Two square latch rods, 10 x 10 mm, slide up and down behind a cabinet door. Each needs a guide near its outer end. One design must serve both places, 600 a year.

The rod's axis runs 36 mm behind the door's steel inner face. The guide sits 660 mm from the rod's pivot. At 710 mm a roller hooks behind the cabinet's flange, which pushes the rod's end away from the door; the guide bears 710 / 660 = 1.08 times that push. The rod slides 25.5 mm and leans by up to half a degree, as its pivot moves on a circle.

A sponge gasket, 10 mm thick, runs along the door to the right of the rods, seen from outside. It starts 3 mm from the upper rod's axis and 28.5 mm from the lower one's. Beyond its near edge, 14.3 mm from the upper axis, stands the cabinet's lip when the door is shut. The door's hinge axis lies 836 mm to the left of the upper rod's axis and 13.5 mm behind the inner face. The door is painted last, 0.08 mm thick.

The rod is pushed away from the door, so an open fork would let it out. The guide is an angle of 2.5 mm mild steel with a closed square window, and 6.7 mm of steel remain beyond the rod. It is laser-cut, folded, tumbled, welded to the door and painted with it.

The window is 10.6 wide. Paint takes 0.16 of the play and leaves 0.44. The leaning rod uses only 0.02 of that over the thickness of the sheet.

The upright is lopsided, to fit both places. It reaches 12 to one side of the rod and 24 to the other. At the top the short side faces the gasket and stands 2.3 clear of the lip with the door shut. As the door opens, the guide's far corner, 34.5 behind the hinge axis and 848 to its right, swings 34.5² / (2 x 848) = 0.7 nearer and passes the lip 1.6 clear. A notch 14 deep, which starts at the rod's axis, lets the 10 mm gasket pass under it. At the bottom the same piece is turned half round. Its long side then faces the gasket and ends 4.5 short of it.

The foot is 24 wide, and it points along the rod, where nothing is in its way.

The model, in OpenSCAD:

```openscad
// Rod guide. Its foot lies on the door at z = 0, and the rod runs along y.

$fn = 96;

SHEET_T = 2.5;
PLATE_T = 5;
DOOR_D = 22;
DOOR_GAP = 3;
GASKET_T = 10;
CAM_IN = DOOR_GAP + DOOR_D + SHEET_T;  // from the door's face to the back of the flange
ROD_SIDE = 10;
ROD_SHIM = 1;
ROD_IN = CAM_IN + PLATE_T + ROD_SHIM + ROD_SIDE / 2;
GUIDE_W = 36;
GUIDE_FOOT = 28;
GUIDE_RIM = 12;

rod = SHEET_T - ROD_IN;
eps = 0.01;

function arc(c, r, from, to, n = $fn / 4) =
    [for (i = [0 : n]) let (a = from + (to - from) * i / n) c + r * [cos(a), sin(a)]];

// The section of a sheet of thickness t, folded down from the foot to the inside radius r.
module folded(t, r, foot, bottom) {
    c = [t / 2 - r - t, -r - t];  // centre of the bend
    polygon(concat(
        [[-foot, -t], [-foot, 0]],
        arc(c, r + t, 90, 0),
        [[t / 2, bottom], [-t / 2, bottom]],
        arc(c, r, 0, 90)
    ));
}

module guide() {
    difference() {
        translate([GUIDE_RIM - GUIDE_W, 0, 0])
            rotate([90, 0, 90])
                linear_extrude(GUIDE_W)
                    folded(SHEET_T, SHEET_T, GUIDE_FOOT, rod - GUIDE_RIM);

        // room for the gasket
        translate([0, -GUIDE_FOOT - eps, -GASKET_T - 4])
            cube([GUIDE_RIM + eps, 2 * (GUIDE_FOOT + eps), GASKET_T + 4 + eps]);

        translate([0, 0, rod])
            cube([ROD_SIDE + 0.6, 2 * SHEET_T, ROD_SIDE + 0.6], center = true);
    }
}

guide();
```
